Everything in the robot's head hangs on this part, which nods on a steel pin.

Datum: the head's centre; x across, −y forward, z up. The pin lies along x, flatted on top at both ends, 3 mm from its axis at the head and 2 at the tip: an 8.0 mm head on the +x side, a 4.98 tip on the other, put in from +x. It runs in two bearings of the neck yoke, whose outer faces are at x ±20; inner rings are 7 mm outside. A 6.4 mm collar on the pin stops on the +x one. Yoke pegs, 4.9 thick, stand 16 behind the pin and must stop the nod at 18° each way.

Front shell: screws at (±41, 55) and (±24, −60), seat at y −33. Rear shell: 2.9 mm screws at (±53, ±39), seat at y −2.5. Each side cap has two lugs, 2.4 thick, with 5.35 holes at those same points and a second screw at x ±44.5.

Loads: 100 N down on the crown, 30 N sideways. 10,000 a year.

One moulding keeps all these seats true to each other, and ABS is strong enough. A 2.5 mm plate behind the front shell carries two cheeks, which reach back on each side of the yoke to the pin.

The cheeks are 4.4 mm thick and 64 high at the plate. Sideways load is the worst: if one cheek took all 30 N, it would see 30 × 30.5 N mm, or 4.5 MPa, at its root.

The hubs' holes are 0.04 mm smaller than the pin's ends and grip it. The +x hole suits the 8 mm head, so the thin shank passes it without scraping. A pad at the far hub stops against the bearing's inner ring only.

Behind the pin each cheek has a V-shaped fork, which meets its peg at 18°.

At the rear seats, 5.2 mm spigots locate the side caps, and the caps' own screws hold them before the rear shell goes on. Slides form the hubs; the rest pulls straight.

CAD program (build123d, mm):

```python
"""Head frame."""

import math
from build123d import *

X, Y, Z = Vector(1, 0, 0), Vector(0, 1, 0), Vector(0, 0, 1)
SIDES = (1, -1)
DRAFT = 1
FINE_DRAFT = 0.6
LEAD_IN = 0.4
PILOT, CLEAR, BOSS = 2.35, 3.3, 6.4
SMALL_PILOT = 1.8
SMALL_BOSS = 4.8
WALL = 2.5
FRAME_Y, LUG_Y = -33, -5
FRONT_SCREWS = [(side * x, z) for x, z in ((41, 55), (24, -60)) for side in SIDES]
REAR_SCREWS = [(side * 53, z) for z in (39, -39) for side in SIDES]
CAP_LUG = (8, 2.4)
CAP_SPIGOT = 5.2
CAP_SCREW_X = 44.5
NOD_BEARING = (5, 10, 4)
NOD_STOP = 18
PEG_RADIUS = 16
PEG_D = 5
YOKE_BOSS = 20
CHEEK_X, CHEEK_THICK, PIN_HUB = 20.7, 3.4, (12.5, 8)
PIN_PLAY = 0.02  # the nod pin is ground under size, and slides through its bearings by hand
PIN_D = NOD_BEARING[0] - PIN_PLAY
PIN_FLAT = 2
PIN_HEAD = 8
PIN_HEAD_FLAT = 3
PIN_COLLAR = 6.4


def tan(angle):
    return math.tan(math.radians(angle))


def facing(at, way):
    """A place whose z axis points along way."""
    return Plane(origin=at, z_dir=way).location


def block(x0, x1, y0, y1, z0, z1):
    return Solid.make_box(abs(x1 - x0), abs(y1 - y0), abs(z1 - z0), Plane((min(x0, x1), min(y0, y1), min(z0, z1))))


def rod(at, way, d, length, draft=0):
    """A round bar that starts with diameter d and widens by its draft."""
    plane = Plane(origin=at, z_dir=way)
    return Solid.make_cone(d / 2, d / 2 + length * tan(draft), length, plane) if draft else Solid.make_cylinder(d / 2, length, plane)


def turned(profile):
    """A profile of radii and heights, revolved about z."""
    return Solid.revolve(Face(Wire.make_polygon([(r, 0, z) for r, z in profile])), 360, Axis.Z)


def pilot(mouth, way, d, depth):
    """The cored hole for a screw that forms its own thread."""
    r, lead = d / 2, 0.3
    return facing(mouth, way) * turned([(0, 0), (r + lead, 0), (r, lead), (r - depth * tan(FINE_DRAFT), depth), (0, depth)])


def flatted(mouth, way, d, flat, depth, flare=0):
    """The bore for a shaft with one flat, with its lead-in; it has draft for the length of its flare."""
    hole = rod((0, 0, flare), Z, d, depth - flare) - block(flat, d, -d, d, -1, depth + 1)
    if flare:
        hole += Solid.extrude_taper(hole.faces().sort_by(Axis.Z)[0], Z * -flare, -DRAFT)
    return facing(mouth, way) * (hole + rod((0, 0, 0), Z, d + 2 * LEAD_IN, 1.2, -45))


def cut(*solids):
    add(list(solids), mode=Mode.SUBTRACT)


def bosses(tips, way, length, d=BOSS):
    add([rod(tip, way, d, length, FINE_DRAFT) for tip in tips])


def pilots(mouths, way, depth, d=PILOT):
    cut(*[pilot(mouth, way, d, depth) for mouth in mouths])


def rib(start, end, way, height, thick=1.6):
    """A drafted rib that stands on the line from start to end."""
    start, end = Vector(start), Vector(end)
    plane = Plane((start + end) / 2, x_dir=end - start, z_dir=way)
    return Solid.extrude_taper(Face.make_rect((end - start).length, thick, plane), plane.z_dir * height, FINE_DRAFT)


def both_sides(half):
    return [*half, *[(-x, y) for x, y in reversed(half)]]


def locating_boss(tip, way, d=SMALL_BOSS, length=12, draft=FINE_DRAFT):
    """A boss with a lead-in, which stands in a hole of the piece that is screwed to it."""
    return facing(tip, way) * turned([(0, 0), (d / 2 - 0.3, 0), (d / 2, 0.3), (d / 2 + length * tan(draft), length), (0, length)])


def lug_face(x, side):
    """The front or rear face of a side cap's lug, which thickens toward the cap by its draft."""
    return LUG_Y + WALL / 2 + side * (CAP_LUG[1] / 2 + (abs(x) - REAR_SCREWS[0][0]) * tan(FINE_DRAFT))


def cap_screws(side):
    return [(math.copysign(CAP_SCREW_X, x), lug_face(CAP_SCREW_X, side), z) for x, z in REAR_SCREWS]


def pad_slot():
    """The mould reaches the pad's front through the plate."""
    return Solid.extrude_taper(Face.make_rect(8, PIN_COLLAR + 0.6, Plane((4.1 - CHEEK_X, 0, 0), x_dir=X, z_dir=-Y)), Y * (FRAME_Y - 1), -FINE_DRAFT)


def stop_notch():
    """The fork in which the yoke's pegs end the nod."""
    apex, half = -PEG_D / 2 / math.sin(math.radians(NOD_STOP)), tan(NOD_STOP)
    root, mouth = PEG_RADIUS - PEG_D + 1, PEG_RADIUS + PEG_D
    return Solid.extrude(
        Face(Wire.make_polygon([(-40, y, side * (y - apex) * half) for y, side in ((root, 1), (mouth, 1), (mouth, -1), (root, -1))])), X * 80
    )


def pin_holes():
    """The near hub grips the pin's head and the far one its tip, so the shank scrapes neither on its way."""
    near, far = [Plane((side * (CHEEK_X + PIN_HUB[1]), 0, 0), x_dir=Z, z_dir=X * -side).location for side in SIDES]
    grips = ((near, PIN_HEAD, PIN_HEAD_FLAT), (far, PIN_D, PIN_FLAT))
    return [place * flatted((0, 0, 0), Z, d - 0.04, flat - 0.02, PIN_HUB[1] + 0.7) for place, d, flat in grips]


back = FRAME_Y + WALL
with BuildPart() as frame:
    with BuildSketch(Plane.XZ.offset(-back)) as plate:
        Polygon(*both_sides([(29, -66), (59, -44), (59, 44), (44, 62)]), align=None)
        fillet(plate.vertices(), 5)
        RectangleRounded(28, 60, 8, mode=Mode.SUBTRACT)
        with GridLocations(80, 0, 2, 1):
            RectangleRounded(25, 44, 6, mode=Mode.SUBTRACT)
        with Locations(*FRONT_SCREWS):
            Circle(CLEAR / 2, mode=Mode.SUBTRACT)
    extrude(amount=WALL)
    for side in SIDES:
        middle = side * (CHEEK_X + CHEEK_THICK / 2)
        rows = ((back - 1, 0.5, 32), (-8, 0.27, 16), (19, 0, 14.5))
        add(Solid.make_loft(
            [Pos(middle, y, 0) * Wire.make_rect(CHEEK_THICK + 2 * more, 2 * high, Plane.XZ) for y, more, high in rows], ruled=True
        ))
        add([rib((middle, back, way * 29), (middle, back, way * 38), Y, 4) for way in SIDES])
        add(rib((-51, back, side * 38), (51, back, side * 38), Y, 5))
        add(rod((side * (CHEEK_X + PIN_HUB[1]), 0, 0), X * -side, PIN_HUB[0], PIN_HUB[1] - 1, DRAFT))
    cut(pad_slot())
    add(rod((-YOKE_BOSS - 0.05, 0, 0), -X, PIN_COLLAR + 0.4, 1.5))  # a pad at the far bearing's inner ring
    cut(stop_notch(), *pin_holes())
    # Bosses for the rear shell's screws, with spigots for the side caps; a web ties each to the boss of a cap's own screw
    tips = [(x, LUG_Y + WALL, z) for x, z in REAR_SCREWS]
    bosses([Vector(tip) - Y * WALL for tip in tips], -Y, LUG_Y - back + 1)
    bosses(cap_screws(-1), -Y, LUG_Y - back + 1, SMALL_BOSS)
    add([locating_boss(tip, -Y, CAP_SPIGOT, WALL + 1, 0) for tip in tips])
    add([rib((start, back, z), (x, back, z), Y, LUG_Y - back - 1, 1.8) for (start, _, z), (x, _) in zip(cap_screws(-1), REAR_SCREWS)])
    pilots(tips, -Y, 13)
    pilots(cap_screws(-1), -Y, 10, SMALL_PILOT)
    for places, d in ((tips, BOSS), (cap_screws(-1), SMALL_BOSS)):  # they are cored out from the front
        cut(*[rod((x, FRAME_Y, z), Y, d - 2.2, 16, -FINE_DRAFT) for x, _, z in places])

result = frame.part
```
